Three beams tie the corner bars of a test robot's base into a triangle. The legs try to spread the corners. Positions are from the middle of the beam.

- Ends: each bears on a flat bar face that cuts the beam's centre line at ±475.4 mm. The faces stand 30° off square and come closer together toward the outside of the triangle.
- A steel plug is welded inside each end later. It takes three M12 screws side by side, 23 mm apart.
- Two cage rails pass underneath at ±321 mm, at 60° to the beam. One M12 bolt clamps each, with 29 kN.
- The bar faces reach 65 mm above the rails.
- Load: 9 kN of tension together with 0.6 kN m of vertical bending.
- Indoors, oil about. Nine a year.

The load is light; the joints set the shape. Three M12 screws abreast and two bolted crossings ask for a tube that is wide and low, so I take S355 hollow section 100 x 50 mm with 4 mm walls, laid flat. At the bolt holes tension gives 9 kN / 970 mm² = 9 MPa and bending about 40 MPa.

The tube is mitred at 30° on the saw, with 2 mm left on each end for milling. Finished, it is 951 mm long on its centre line and 1,009 mm on its longer side. The ends are milled together after the plugs are welded in, because welding moves them and they set the size of the triangle.

At ±321 mm the bottom wall has a 13.5 mm hole and the top wall a 20.5 mm one. A 20 mm sleeve goes in from above and stands on the bottom wall, so the 29 kN passes down the sleeve and doesn't dish the tube's top. Paint follows last, with the milled ends and the clamped faces at both crossings masked, because paint in a bolted joint creeps and lets the preload go.

The model, in build123d:

```python
"""Base beam."""

from collections import namedtuple
from math import cos, radians, sin
from build123d import *

SIDES = (1, -1)
COS30 = cos(radians(30))
SIN30 = sin(radians(30))
Thread = namedtuple("Thread", "name d pitch core")
M3, M4, M5 = Thread("M3", 3, 0.5, 2.5), Thread("M4", 4, 0.7, 3.3), Thread("M5", 5, 0.8, 4.2)
M6, M8, M10 = Thread("M6", 6, 1, 5), Thread("M8", 8, 1.25, 6.8), Thread("M10", 10, 1.5, 8.5)
M12 = Thread("M12", 12, 1.75, 10.2)
M20 = Thread("M20", 20, 2.5, 17.5)
CLEAR = {M3: 3.4, M4: 4.5, M5: 5.5, M6: 6.6, M8: 9, M10: 11, M12: 13.5, M20: 22}
SLEEVE_HOLE = 20.5
Boring = namedtuple("Boring", "kind at way d depth thread", defaults=(None,))


def drilled(at, way, d, depth):
    return [Boring("drill", at, way, d, depth)]


def pattern(groups):
    return [hole for group in groups for hole in group]


def polar(angle, out, along=0, z=0):
    """A point so far out from the robot's axis toward angle, and so far to the left of that line."""
    return Vector(out, along, z).rotate(Axis.Z, angle)


TUBE, TUBE_R = 50, 6
TUBE_WALL = 4
RAIL_OUT = 452
RAIL_SPARE = 140  # from the middle of a cage rail to the bolt that clamps the beam
LOWER_OUT = 535
BEAM_W = 100
MITRE = 30
BAR_IN = 50
BAR_W = 250


def beam_size(joint_out):
    """Distance from the axis and mean length of a beam between two corner bars."""
    face, side = joint_out + BAR_IN, BAR_W / 4
    return face * SIN30 + side * COS30, 2 * (face * COS30 - side * SIN30)


BASE_BEAM_OUT, BASE_BEAM_L = beam_size(LOWER_OUT)


def across_tube(places, wide=0, side=1, y=0):
    """Bolt holes, opened so wide in the wall on that side, for a screw's head or a sleeve."""
    return pattern(drilled((x, y, side * TUBE / 2), (0, 0, -side), d, depth) for x in places for d, depth in ((CLEAR[M12], TUBE), (wide, TUBE / 2)) if d)


def either_way(*places):
    return [s * x for x in places for s in SIDES]


def beam_holes(beam_out, out, along, side):
    """For a tube that crosses the beam at 60 degrees, so far out, with its bolt so far along."""
    at = polar(-60, out, along)
    return across_tube(either_way(at.Y), SLEEVE_HOLE, side, at.X - beam_out)


BASE_BEAM_HOLES = beam_holes(BASE_BEAM_OUT, RAIL_OUT, RAIL_SPARE, 1)


def drill(holes):
    for hole in holes:
        with Locations(Plane(hole.at, z_dir=-Vector(hole.way))):
            if hole.kind == "point":
                Cone(0, hole.d / 2, hole.depth, align=(Align.CENTER, Align.CENTER, Align.MAX), mode=Mode.SUBTRACT)
            else:
                Hole(hole.d / 2, hole.depth)


def corner_radius(wall):
    return TUBE_R * wall / TUBE_WALL


length = BASE_BEAM_L
holes = BASE_BEAM_HOLES
width = BEAM_W
mitre = MITRE
hollow = True
wall = TUBE_WALL

with BuildPart() as tube:
    with BuildSketch(Plane.YZ):
        RectangleRounded(width, TUBE, corner_radius(wall))
        if hollow:
            RectangleRounded(width - 2 * wall, TUBE - 2 * wall, corner_radius(wall) - wall, mode=Mode.SUBTRACT)
    extrude(amount=length / 2 + (width if mitre else 0), both=True)
    for s in SIDES if mitre else ():
        split(bisect_by=Plane((s * length / 2, 0, 0), z_dir=(s * cos(radians(mitre)), sin(radians(mitre)), 0)), keep=Keep.BOTTOM)
    drill(holes)

result = tube.part
```
